Below a floating electric screwdriver, a vacuum nose holds the screw on the bit's axis. The arm carries that nose from the driver's bracket. 200 a year.

Heights are from the bracket's underside, distances to the rear from the bit's axis.
- Bracket: one M4 screw from above at 32.5; a round hole and a slot for 4 mm dowels at 25.5 and 41.5
- Nose: its shoulder seats from below at −69. The spigot is 10 mm across and 12 long, with thread on its last 4.5 mm for a 14 mm clamp nut
- The driver's clutch nut, 24 mm across, reaches down to −13 and must stay free to turn
- Free space: 50 mm to the rear, 57 mm wide. Screws hang from the bracket on both sides of the arm, and leave 19 mm between them down to −1.5, 27 mm down to −4 and 35 mm down to −40
- Load at the nose: 7 N upward in use, from its sprung tip; 200 N in a crash
- The nose should move less than 0.05 mm under the working load

The arm has to reach round the clutch nut and come back under the bit, so it is an L with a wide head. It is milled flat from 6061-T6, 14 mm thick. Nose seat, dowel holes and thread are made in one jig, because their alignment places the nose.

The leg is 9 mm deep and stands 28 mm behind the axis. In a crash it sees 200 × 32.5 = 6500 N mm, or 34 MPa in its 14 × 9 section. The 7 N in use shift the nose by only about 0.01 mm.

The foot is 8 mm thick. The nose's 12 mm spigot then stands 4 mm above it for the clamp nut, and the thread's lowest 0.5 mm lies inside the foot, so the nut always draws tight. The bore is 10.03 mm.

The head is 24 mm long, to take both dowels 16 mm apart with the M4 thread between them. A 16 mm outer radius and a 9 mm inner one carry the leg into the foot.

The model, in FreeCAD:

```python
"""Nose arm. Origin: on the bit's axis, in the foot's underside, 69 below the bracket's underside; z points up and y to the rear."""

import FreeCAD as App
import Part
from FreeCAD import Vector

THREAD_PITCH = {3: 0.5, 4: 0.7, 5: 0.8, 6: 1, 8: 1.25}
LEAD_IN = 0.4
DOWEL_D, DOWEL_TIGHT = 4, 3.98  # the hole that a dowel slips into, and the one that it is pressed into
BIT_Y = -13
BRACKET_Z = 328
ARM_W, ARM_Y, ARM_FOOT = 14, (15, 24), (259, 267)
ARM_DOWEL_Y, ARM_HEAD_H = (12.5, 28.5), 9
NOSE_SPIGOT = (10, 12)


def top(points, z):
    return [App.Placement(Vector(x, y, z), App.Rotation()) for x, y in points]


def under(points, z):
    return [App.Placement(Vector(x, y, z), App.Rotation(Vector(1, 0, 0), 180)) for x, y in points]


def outline(x, *corners):
    """A face of square (y, z) corners in the plane at x; a corner's third number is its radius. The last corner is sharp."""
    points = [Vector(x, corner[0], corner[1]) for corner in corners]
    edges, last = [], points[-1]
    for i, (p, corner) in enumerate(zip(points, corners)):
        if len(corner) < 3:
            edges.append(Part.LineSegment(last, p).toShape())
            last = p
            continue
        r = corner[2]
        start = p + (points[i - 1] - p).normalize() * r
        end = p + (points[i + 1] - p).normalize() * r
        centre = start + end - p
        middle = centre + (p - centre).normalize() * r
        edges.append(Part.LineSegment(last, start).toShape())
        edges.append(Part.Arc(start, middle, end).toShape())
        last = end
    return Part.Face(Part.Wire(edges))


def turned(*profile):
    """A solid of revolution from (diameter, z) corners."""
    points = [Vector(d / 2, 0, z) for d, z in profile]
    face = Part.Face(Part.makePolygon(points + points[:1]))
    return face.revolve(Vector(0, 0, 0), Vector(0, 0, 1), 360)


def sink(shape, places, *profile):
    tool = turned((0, 0), *profile, *([(0, profile[-1][1])] if profile[-1][0] else []))
    for place in places:
        shape = shape.cut(tool.transformed(place.toMatrix()))
    return shape


def tapped(shape, places, size, depth):
    """The thread at its major diameter; the tap drill runs on three pitches."""
    core, floor = round(size - THREAD_PITCH[size], 1), depth + 3 * THREAD_PITCH[size]
    return sink(shape, places, (size, 0), (size, -depth), (core, -depth), (core, -floor), (0, -floor - 0.18 * core))


def reamed(shape, places, diameter, depth):
    """A reamed seat with its lead-in."""
    return sink(shape, places, (diameter + 2 * LEAD_IN, 0), (diameter, -LEAD_IN), (diameter, -depth))


def blind_dowel(shape, places, depth, diameter=DOWEL_D):
    return sink(shape, places, (diameter + 2 * LEAD_IN, 0), (diameter, -LEAD_IN), (diameter, -depth - 1), (diameter - 0.2, -depth - 1), (0, -depth - 1.7))


(y0, y1), dowels = (y - BIT_Y for y in ARM_Y), [y - BIT_Y for y in ARM_DOWEL_Y]
foot, height = ARM_FOOT[1] - ARM_FOOT[0], BRACKET_Z - ARM_FOOT[0]
near, far, neck = dowels[0] - DOWEL_D, dowels[1] + DOWEL_D, height - ARM_HEAD_H

profile = outline(-ARM_W / 2, (-8, 0), (y1, 0, 16), (y1, neck, 3.5), (far, neck), (far, height), (near, height), (near, neck), (y0, neck, 3.5), (y0, foot, 9), (-8, foot))
arm = profile.extrude(Vector(ARM_W, 0, 0))
arm = reamed(arm, under([(0, 0)], 0), NOSE_SPIGOT[0] + 0.03, foot)
arm = tapped(arm, top([(0, (y0 + y1) / 2)], height), 4, 11)
arm = blind_dowel(arm, top([(0, y) for y in dowels], height), 6, DOWEL_TIGHT)

result = arm
Part.show(result)
```
